At the front of a towed assembly cart, a rail joins two legs and backs up the plate by which a robot pulls. The legs are 50 mm square steel tubes, 814 mm apart between centres. The plate lies under the rail and is joined to it over the middle 740 mm. Pulling and braking put up to 3 kN on the plate, fore and aft.

The rail's front also carries a number plate and two wire lanyards, each 2 mm thick at its 4 mm blind rivets. From the rail's middle and centre line, the plate's rivets are 43 and 107 mm toward the cart's left, and the lanyards' are 302 mm to each side and 7 mm up. The cart is used indoors and painted as a whole. We build 1,000 a year.

The pull bends the rail sideways between the legs. I let this rail take all 3 kN, spread along its length: 3,000 x 0.764 / 8 = 287 N m. A 50 x 50 x 3 mm tube has a section modulus of about 8,000 mm³, so the stress is near 36 MPa, low for S235 even beside welds.

The square section matches the legs' width, so faces come flush. Sawn square to 764 mm, the tube fits between the legs without any coping.

Four 4.1 mm holes go through the front wall only. Blind rivets set from outside, and with a 2 mm plate on a 3 mm wall they grip 5 mm. The holes are drilled before welding, while the rail is still easy to hold. It is painted with the rest of the frame.

The part in FreeCAD (millimetres):

```python
"""Front cross rail, about its middle: z runs along it to the cart's left, y up and x to the rear."""

import FreeCAD as App
import Part
from FreeCAD import Vector

SIDES = (1, -1)
LEG_X, TUBE, TUBE_WALL, TUBE_R = 407, 50, 3, 4
SOCKET_Z = 380
SOCKET_T = 8
RAIL_Z = SOCKET_Z + SOCKET_T
CROSS_RAIL_L = 2 * LEG_X - TUBE
LANYARD_X = 302
LANYARD_Z = 420
NUMBER_PLATE_X = 75
RIVET_HOLE = 4.1

LANYARD_RIVETS = [(LANYARD_Z - RAIL_Z - TUBE / 2, s * LANYARD_X) for s in SIDES]
PLATE_RIVETS = [(0, NUMBER_PLATE_X + s * 32) for s in SIDES]
FRONT_RAIL_RIVETS = [Vector(-TUBE / 2, y, z) for y, z in LANYARD_RIVETS + PLATE_RIVETS]


def make_bar(length, width, radius):
    bar = Part.makeBox(width, width, length, Vector(-width / 2, -width / 2, -length / 2))
    corners = [e for e in bar.Edges if abs(e.BoundBox.ZLength - length) < 0.01]
    return bar.makeFillet(radius, corners)


def make_tube(length):
    outside = make_bar(length, TUBE, TUBE_R)
    inside = make_bar(length, TUBE - 2 * TUBE_WALL, TUBE_R - TUBE_WALL)
    return outside.cut(inside)


rail = make_tube(CROSS_RAIL_L)
for place in FRONT_RAIL_RIVETS:
    rail = rail.cut(Part.makeCylinder(RIVET_HOLE / 2, TUBE_WALL, place, Vector(1, 0, 0)))

result = rail
Part.show(result)
```
